Two runs of 10 mm three-strand polypropylene rope lie side by side, their centres 15.5 mm apart, where a rope's end comes back to form a loop. Something has to hold them together for good.

The worst loop carries a swing's seat. At proof load the short end pulls with about 535 N along the rope, trying to slide out. Just below the joint the two runs spread, about 21 degrees each, to reach the seat's holes, so each also pulls sideways with about 190 N. Children hold the ropes close to this spot, so it can't have sharp ends or anything that pinches. Sun, rain and frost all year.

We use four on each swing, 8,000 a year. Buyers never open it.

At 8,000 a year a small injection mould pays, and moulding round the rope lets the plastic key into its lay. I use polypropylene, like the rope, in black for the sun. It has to be an impact copolymer, because the plain grade turns brittle in frost.

The joint is two tubes with 2 mm walls round the two runs, joined by a 3.5 mm web. It is 48 mm long. Even without the keying, the grip on one run is spread over π × 10 × 48 = 1,500 mm², so 535 N asks for only 0.36 MPa.

Thin tubes alone could peel apart, so five ribs, 9.5 mm apart and 1.5 mm proud, run round both and tie them together. They stiffen the joint without a thick wall that would sink as it cools. The sideways 190 N pulls at the joint's lower end, which makes the stress there four times the mean. Even the web alone, 47 mm long, would see only 4 × 190 / (3.5 × 47) = 4.6 MPa, and the copolymer yields at about 20 MPa. Ends and ribs have 2 degrees of draft, and the mould parts in the plane through both ropes, so it can close on them and open again.

Square edges on the tubes' ends and the ribs would lie just where children's hands go, so all outer edges have a 1 mm radius, the web's ends too. The ribs' tips are 2.4 mm wide, which is just enough for a radius on either side.

The model, in CadQuery:

```python
"""Rope joint. Two tubes moulded round the doubled rope, tied by a web and ribs; ends and ribs have draft and rounded edges."""

import cadquery as cq

ROPE = 10
EIGHT_WIRE = 5.5
NIP = (ROPE + EIGHT_WIRE) / 2  # from the joint's middle to each run's centre; EIGHT_WIRE is the gap between the runs
JOINT_L, JOINT_WALL, JOINT_WEB = 48, 2, 3.5
RIBS, RIB_PITCH, RIB_H, RIB_W = 5, 9.5, 1.5, 3
EDGE_R = 1  # on all outer edges, for children's hands

r = ROPE / 2 + JOINT_WALL
rib_places = [((r + RIB_H) / 2, (i - (RIBS - 1) / 2) * RIB_PITCH) for i in range(RIBS)]
ribs = (
    cq.Sketch()
    .push(rib_places)
    .trapezoid(RIB_W, r + RIB_H, 88, angle=-90)
    .reset()
)
profile = (
    cq.Sketch()
    .push([(r / 2, 0)])
    .trapezoid(JOINT_L, r, 88, angle=-90)
    .reset()
    .vertices(">X")
    .fillet(EDGE_R)
    .reset()
    .push(rib_places)
    .trapezoid(RIB_W, r + RIB_H, 88, angle=-90)
    .reset()
    .clean()
)
tube = cq.Workplane("XZ").placeSketch(profile).revolve(360, (0, 0, 0), (0, 1, 0))
bores = (
    cq.Workplane("XY")
    .pushPoints([(0, NIP), (0, -NIP)])
    .circle(ROPE / 2)
    .extrude(JOINT_L / 2, both=True)
)

joint = (
    cq.Workplane("XZ")
    .placeSketch(ribs)
    .extrude(NIP, both=True)
    .mirror("YZ", union=True)
    .union(cq.Workplane("XY").box(JOINT_WEB, 2 * NIP, JOINT_L - 1).edges("|Y").fillet(EDGE_R))
    .union(tube.translate((0, NIP, 0)))
    .union(tube.translate((0, -NIP, 0)))
    .cut(bores)
    .edges("|Y and (>X or <X)")  # the ribs' straight edges; the radius runs on round both tubes
    .fillet(EDGE_R)
)

result = joint
```
